- Middle of a glue valve: glue enters at the side and leaves downward round a 4 mm needle.
- Datum: needle axis upright; the underside, which takes the barrel, is z = 0. From the axis, x points away from the mounting plate and y toward the filter.
- Barrel: M16 × 2 stub, 19.5 mm long, on a 20 mm sealing ring, 1.5 mm thick.
- Top: air cylinder 40 × 40 mm, two M4 at (−14, −14) and (14, 14). It also holds down a 16 mm gland, 10 mm high, over a 10 × 5 mm needle seal.
- Side: filter 42 mm wide and 56 mm high, port at z = 38 inside an 8 mm O-ring, two M5 at 28 mm.
- Back: mounting plate 22 mm from the axis, M5 threads 36 mm apart at z = 16 and 60.
- Glue at 6 bar.
- 200 a year.

Four neighbours want four flat faces, so this is a block, milled from 6061-T6 and anodised. The plate distance gives 44 mm of depth, which also backs the 42 mm filter. At 54 mm wide, the sunk heads of the mounting screws keep 4 mm to the edge.

Everything round the needle lies on one axis. From below come a 1 mm recess that centres the sealing ring, the M16 thread and an 8 mm glue room up to z = 58. A 6 mm side bore feeds that room.

From above, the gland's bore, the seal's bore and a 4.1 mm needle guide follow one another. Glue pushes the seal up with 0.6 × 66 = 40 N, which the gland passes to the cylinder. With 85 mm of height, 12 mm of guide remain between room and seal. Walls are over 7 mm beside the M16 thread, ample for 6 bar.

The part in FreeCAD (millimetres):

```python
"""Valve body."""

import math
import FreeCAD as App
import Part
from FreeCAD import Vector

PITCH = {3: 0.5, 4: 0.7, 5: 0.8, 6: 1, 8: 1.25, 10: 1.5, 12: 1.75, 14: 2, 16: 2, 20: 2.5}
CLEAR = {3: 3.4, 4: 4.5, 5: 5.5, 6: 6.6, 8: 9, 10: 11, 12: 13.5, 14: 15.5, 16: 17.5, 20: 22}
HEAD = {3: (5.5, 2.5), 4: (7, 3), 5: (8.5, 4), 6: (10, 5), 8: (13, 6), 10: (16, 8), 12: (18, 10), 14: (21, 12), 16: (24, 14), 20: (30, 17)}
DOSE_BODY = (44, 54, 85)
DOSE_SCREWS = [(y, z) for y in (-18, 18) for z in (16, 60)]
INLET_UP = 38
NEEDLE_D = 4
ACTUATOR_SCREWS = [(-14, -14), (14, 14)]
FILTER_SCREWS = [(0, -14), (0, 14)]
WAYS = {"+X": (1, 0, 0), "-X": (-1, 0, 0), "+Y": (0, 1, 0), "-Y": (0, -1, 0), "+Z": (0, 0, 1), "-Z": (0, 0, -1)}


def facing(way, x=0, y=0, z=0):
    """A place at (x, y, z) whose own z points that way; its own x points up, or along x if it is upright."""
    x_dir = Vector(1, 0, 0) if way[1] == "Z" else Vector(0, 0, 1)
    z_dir = Vector(*WAYS[way])
    return App.Placement(Vector(x, y, z), App.Rotation(x_dir, z_dir.cross(x_dir), z_dir, "ZXY"))


def rod(d, start, end):
    return Part.makeCylinder(d / 2, end - start, Vector(0, 0, start))


def bore(d, depth):
    return rod(d, -depth, 0)


def reamed(d, depth):
    return rod(d, -depth, 0)


def tapped(m, depth):
    """A blind thread, with the tap drill three pitches deeper."""
    pitch = PITCH[m]
    return rod(m, -depth, 0).fuse(rod(m - pitch, -depth - 3 * pitch, -depth))


def sunk(m, depth):
    """A clearance hole with a counterbore that hides a cap screw's head."""
    d, step = math.ceil(HEAD[m][0] + 1), m + 0.5
    return rod(d, -step, 0).fuse(rod(CLEAR[m], -depth, -step))


def drill(body, hole, place, points=((0, 0),)):
    """Cut the hole at each (x, y) of the place."""
    for x, y in points:
        spot = place * App.Placement(Vector(x, y, 0), App.Rotation())
        body = body.cut(hole.transformed(spot.toMatrix()))
    return body


ROD_SEAL = (4, 10, 5)
GLAND_DEPTH = 10
CHAMBER_TOP = 58
GLAND = (16, 13, 4.5, 3)
BARREL_STUB = 19.5
RING_RECESS, RING_SEATS = 1, (20.5, 16)  # depth and diameter of the counterbore that centres the sealing ring; the 16 is for the ring at the barrel's foot and isn't used here
FILTER_PLACE = facing("+Y", 0, DOSE_BODY[1] / 2, INLET_UP)

deep, wide, high = DOSE_BODY
part = Part.makeBox(deep, wide, high, Vector(-deep / 2, -wide / 2, 0))

bottom = facing("-Z")
part = drill(part, bore(RING_SEATS[0], RING_RECESS), bottom)
part = drill(part, tapped(16, BARREL_STUB + 3), bottom)
part = drill(part, bore(8, CHAMBER_TOP), bottom)

top = facing("+Z", 0, 0, high)
part = drill(part, bore(GLAND[0], GLAND_DEPTH), top)
part = drill(part, reamed(ROD_SEAL[1], GLAND_DEPTH + ROD_SEAL[2]), top)
part = drill(part, reamed(NEEDLE_D + 0.1, high - CHAMBER_TOP), top)
part = drill(part, tapped(4, 11.5), top, ACTUATOR_SCREWS)

part = drill(part, bore(6, wide / 2), FILTER_PLACE)
part = drill(part, tapped(5, 12), FILTER_PLACE, FILTER_SCREWS)

for y, z in DOSE_SCREWS:
    part = drill(part, sunk(5, deep), facing("+X", deep / 2, y, z))

result = part.removeSplitter()
Part.show(result)
```
